We need a part that holds a pump motor under the lid of a sealed pod and gets its heat out. The lid is ABS, 3 mm thick and flat underneath, with pool water at up to 28 °C moving over it.

Use the motor shaft as datum, with y toward the middle of the pod. The motor is 36 mm across and weighs 158 g. Its face has a boss 13 mm in diameter and 4.5 mm high, which must reach into the lid, and two M3 threads at x ±12.5. The flat area of the lid is free for x ±56.9 and from y -21.9 to y 51, with 11.9 mm corner radii at the outer end. Within it the lid has a recess for the boss, a pocket 6.4 mm across and 2.8 mm deep over each M3 thread for the screw's head, and blind holes 8.1 mm deep, in bosses on its wet side, for ST2.9 tapping screws at (±24, 0) and (±30, 32).

The motor loses 6 W on average and 12 W while it runs; keep it near 50 °C. Its torque peaks at 0.06 N·m. The space is dry. Quantity: 100,000 a year.

Plastic is the obstacle here. Through the motor's own face, about 885 mm², the lid would be 0.003 / (0.18 x 0.000885) = 19 K/W, or 113 K at 6 W. The heat has to be spread before it enters the lid.

So the plate fills the free area: 112.8 x 71.9 mm, with about 0.5 mm of clearance round it. That brings the lid to 2.1 K/W, or 13 K at 6 W. Heat paste, spreading and the water film come on top; I estimate 3.6 K/W in all, which gives 50 °C, still to be measured.

Aluminium 5052, 2 mm thick, conducts well and is stiff enough for a 158 g motor. It is a flat blank, stamped in one stroke with its holes and then tumbled, since a burr would hold it off the lid.

A 13.3 mm hole passes the boss. Two 3.5 mm holes take the motor screws, and four more, at (±24, 0) and (±30, 32), pull the plate against the lid.

The part in FreeCAD (millimetres):

```python
"""Motor plate. Spreads its motor's heat over half of the lid, against which it lies in heat paste."""

import FreeCAD as App
import Part
from FreeCAD import Vector

CLEAR_D = 3.3
TRAY_X = 59
TRAY_Y = 75
TRAY_R = 14
PUMP_Y = 51  # each motor from the middle
MOTOR_BOSS_D = 13
MOTOR_HOLES = 25
PLATE_T, PLATE_INSET, PLATE_SCREWS = 2, 2.6, [(24, 0), (30, 32)]  # the screws from the shaft, on each side


def mirrored(spots):
    return [(side * x, y) for x, y in spots for side in (1, -1)]


near, far = PUMP_Y - TRAY_Y + PLATE_INSET, PUMP_Y - 0.5
half_x = TRAY_X - PLATE_INSET
plate = Part.makeBox(2 * half_x, far - near, PLATE_T, Vector(-half_x, near, 0))
corners = [e for e in plate.Edges if e.BoundBox.ZLength > PLATE_T / 2]
plate = plate.makeFillet(TRAY_R - PLATE_INSET, corners)

holes = [Part.makeCylinder(MOTOR_BOSS_D / 2 + 0.15, PLATE_T + 2, Vector(0, 0, -1))]
for x, y in mirrored([(MOTOR_HOLES / 2, 0), *PLATE_SCREWS]):
    holes.append(Part.makeCylinder(CLEAR_D / 2 + 0.1, PLATE_T + 2, Vector(x, y, -1)))
plate = plate.cut(holes)

result = plate
Part.show(result)
```
